Each track wheel of our window robot has one flange moulded on. The other has to be added once the belt is in place, because the belt has glass cords and won't stretch over it. That second flange is yours: four per robot, so 240,000 a year.

Take the open end of the wheel's drum as z 0, with z pointing away from the belt. The wheel is acetal. Its drum is 41.5 mm outside and 35.2 mm inside, with a 0.3 mm bevel at the mouth and ribs from 4.5 mm down. Round its outside lie 27 grooves for the belt's teeth, which run out through the drum's end and leave 1 mm of wall under them. The belt is 17 mm wide, its edge 0.3 mm from the drum's end, and its tread runs on the glass at a radius of 24.5 mm.

A fixed wall stands at z 1.9, with a bush 10 mm across that comes 0.5 mm nearer. When the robot drives sideways, its weight pushes the belt against the flange with up to 8 N. The joint is never opened again, and it runs wet.

A joint that is never opened and sits on a round drum can be spin welded, which adds no screws, clips or glue. That asks for the wheel's own plastic, so the ring is acetal too, and for a fully round shape.

A spigot 2.5 mm long enters the drum. Its last 1.2 mm are 35.1 mm across, which centres the ring while it spins, and its end is bevelled to find the bore. It stops 2 mm short of the drum's ribs.

A plain spigot, 35.14 mm across, would leave the ring nothing to melt: it is 0.06 mm loose in the bore, and the flange only touches the drum's grooved end. Melting that face would draw the flange toward the belt and use up its 0.3 mm gap. So the spigot is 35.5 mm across from the flange's face down to z -1.3, and this band melts into the bore while the flange stops on the drum's end. It starts at the face because a thinner neck above it would catch in the mould. A groove 0.5 mm wide and 0.4 mm deep in the flange's face, round the band, takes the melt: with its sides sloped for the mould it holds 0.19 mm² of section, and the band displaces about 0.16.

The flange is 45 mm across and 1.3 mm thick. It stands 2 mm inside the tread, so it never touches the glass, and 0.6 mm off the fixed wall. Beyond the drum its inner face slopes back by 0.25 mm, which leads a wandering belt back instead of catching its edge. The middle is open, about 33 mm wide, and clears the bush.

The model, in build123d:

```python
"""Wheel flange."""

import math
from functools import cache
from build123d import *

BELT_PITCH = 5
WHEEL_TEETH = 27
PITCH_LINE = 0.57
PITCH_R = BELT_PITCH * WHEEL_TEETH / (2 * math.pi)
WHEEL_R = PITCH_R - PITCH_LINE
FLANGE_R = 22.5
DRUM_BORE = 35.2
RING_T = 1.3
RING_SPIGOT = 2.5
WELD_D = 35.5  # the band that melts into the drum's bore
WELD_L = 1.3
GROOVE_W = 0.5  # round the band, for the melt
GROOVE_DEPTH = 0.4


@cache
def make_wheel_flange():
    """The inboard flange; it is welded on when the belt lies on the wheel. Its face toward the belt is on z = 0."""
    spigot, band = DRUM_BORE / 2 - 0.03, WELD_D / 2
    with BuildPart() as ring:
        with BuildSketch(Plane.XZ):
            Polygon((spigot - 1.2, RING_T), (spigot - 1.1, -RING_SPIGOT), (spigot - 0.4, -RING_SPIGOT), (spigot - 0.04, 0.4 - RING_SPIGOT), (spigot - 0.025, -WELD_L),
                    (band - 0.02, -WELD_L), (band + 0.01, GROOVE_DEPTH), (band + GROOVE_W - 0.02, GROOVE_DEPTH), (band + GROOVE_W, 0), (WHEEL_R, 0),
                    (FLANGE_R, 0.25), (FLANGE_R, RING_T), align=None)
        revolve(axis=Axis.Z)
    return ring.part


result = make_wheel_flange()
```
